Design the support leg that runs from a pallet stacker's chassis to its load wheels, under the fork. Measure y from the body's front face, z from the floor and x from the leg's middle line.

- The front end butts on a bulkhead at y 374.
- At y 637 to 645 it passes a bulkhead notch, open from 92 mm inward to 61 mm outward.
- The mast's foot rests on it at z 80, from y 645 to 790.
- A cross bar 100 mm wide, centred on y 725, meets it 140 mm inward.
- Two cheeks, 100 mm apart, start at y 1,380 and hold the wheels' pivot at y 1,585.
- The wheel rocker uses the leg's end face, at y 1,468, as its stop. Its square tail is 40 mm high, centred on the pivot's height, and clears that face by 1.2 mm when level.
- From y 820 on, the lowered carriage leaves 84 mm of height and, as far as y 1,360, 128 mm of width.

The wheels push up with 8 kN, or 16 kN if the other leg loses the floor. Keep 20 mm off the floor. We need 300 a year.

The height is the tight dimension. Between the floor and the carriage at 84 mm I can use 25 to 80 mm, so the leg is solid 55 mm plate, 120 mm wide, with 4 mm free on each side and above.

At the mast foot's rear edge the lever to the pivot is 795 mm. With 16 kN that is 12.7 kN m on 60.5 cm³, or 210 MPa, which S355 carries and S235 hardly would.

Flame cutting gives the whole outline in one pass, but the end face at y 1,468 must be milled. It lies 117 mm from the pivot, and the corners of the rocker's tail swing at 117.5 mm. An end 1.2 mm too long jams the rocker and one 0.5 mm too short no longer stops it, which is finer than a flame holds in 55 mm plate. So that end is cut 3 mm long and milled square to size, and the welding jig sets the cheeks' pivot bores 117 ± 0.3 mm from it. From the front bulkhead through the rear one, the root is widened inward to 150 mm. A stub reaches out to the cross bar, with 40 mm radii at its corners. The butt weld then lies 80 mm away from the leg's stressed edge. At the far end the leg narrows to a 100 mm tongue, which the cheeks overlap by 88 mm for their welds. Both faces are plain, so the same piece turned over makes the other leg.

The model, in CadQuery:

```python
"""Leg. The right leg; the left is turned over. The cross bar is butt welded to its stub, away from the stressed edge.

z = 0 is the leg's underside, 25 mm off the floor; inward is -x.
"""

import cadquery as cq


def both(size, about=0):
    return (about + size, about - size)


BULKHEAD_Y, BULKHEAD_T = 366, 8
BAY_FRONT = BULKHEAD_Y + BULKHEAD_T
LEG_W = 120
LEG_LOW = 25
LEG_TOP = 80
LEG_ROOT, LEG_STUB, LEG_BLEND, TONGUE_W = 90, 140, 40, 100  # the root and the cross bar's stub reach so far inward
LEG_END = 1468
CHEEK_SPAN = (1380, 1625)
CROSS_BAR_Y, CROSS_BAR_W = 725, 100


half, tongue, (rear, front) = LEG_W / 2, TONGUE_W / 2, both(CROSS_BAR_W / 2, CROSS_BAR_Y)
height = LEG_TOP - LEG_LOW

leg = (
    cq.Workplane("XY")
    .polyline([
        (half, BAY_FRONT), (half, CHEEK_SPAN[0] - 20), (tongue, CHEEK_SPAN[0] - 5), (tongue, LEG_END),
        (-tongue, LEG_END), (-tongue, CHEEK_SPAN[0] - 5), (-half, CHEEK_SPAN[0] - 20),
        (-half, rear), (-LEG_STUB, rear), (-LEG_STUB, front), (-LEG_ROOT, front), (-LEG_ROOT, BAY_FRONT),
    ])
    .close()
    .extrude(height)
    .edges("|Z")
    .edges(
        cq.selectors.NearestToPointSelector((-half, rear, height / 2))
        + cq.selectors.NearestToPointSelector((-LEG_ROOT, front, height / 2))
    )
    .fillet(LEG_BLEND)
)

result = leg
```
